A lifting arm stands on a 300 mm square steel pedestal with a round hand hole, 152 mm across, in one face. Fitters reach the air connections inside through it; the rest of the time it must be closed against dust and stray fingers. Four M5 threads surround the hole on a 174 mm circle, at 45° to the upright, and the face is flat for 134 mm each side of the hole's centre. There is no pressure behind the closure and it carries no load. The hall is dry, and 40 are needed a year.

Nothing pushes on this piece, so it only has to stay flat and overlap the hole. A laser-cut disc of 2 mm DC01 does that without bends, and powder coat protects it.

The diameter is 196 mm. That laps the hole's edge by 22 mm all round and puts the screws in the middle of the lap, with 11 mm from their centres to the rim. It also stays well inside the flat of the pedestal's face, so the disc lies down everywhere.

The four holes are 5.5 mm, which gives the M5 screws enough play for a thread pattern drilled in a separate piece. A round outline with four equal holes fits in any of four positions, so nobody has to look for the right way up.

CAD program (CadQuery, mm):

```python
"""Pedestal cover."""

import cadquery as cq

CLEAR = {4: 4.5, 5: 5.5, 6: 6.6, 8: 9, 10: 11, 12: 13.5, 20: 22}
HAND_HOLE = 152
HATCH_LAP = 22
COVER_T = 2

result = (
    cq.Workplane("XY")
    .circle(HAND_HOLE / 2 + HATCH_LAP)
    .extrude(COVER_T)
    .faces(">Z")
    .workplane()
    .polarArray((HAND_HOLE + HATCH_LAP) / 2, 45, 360, 4)
    .hole(CLEAR[5])
)
```
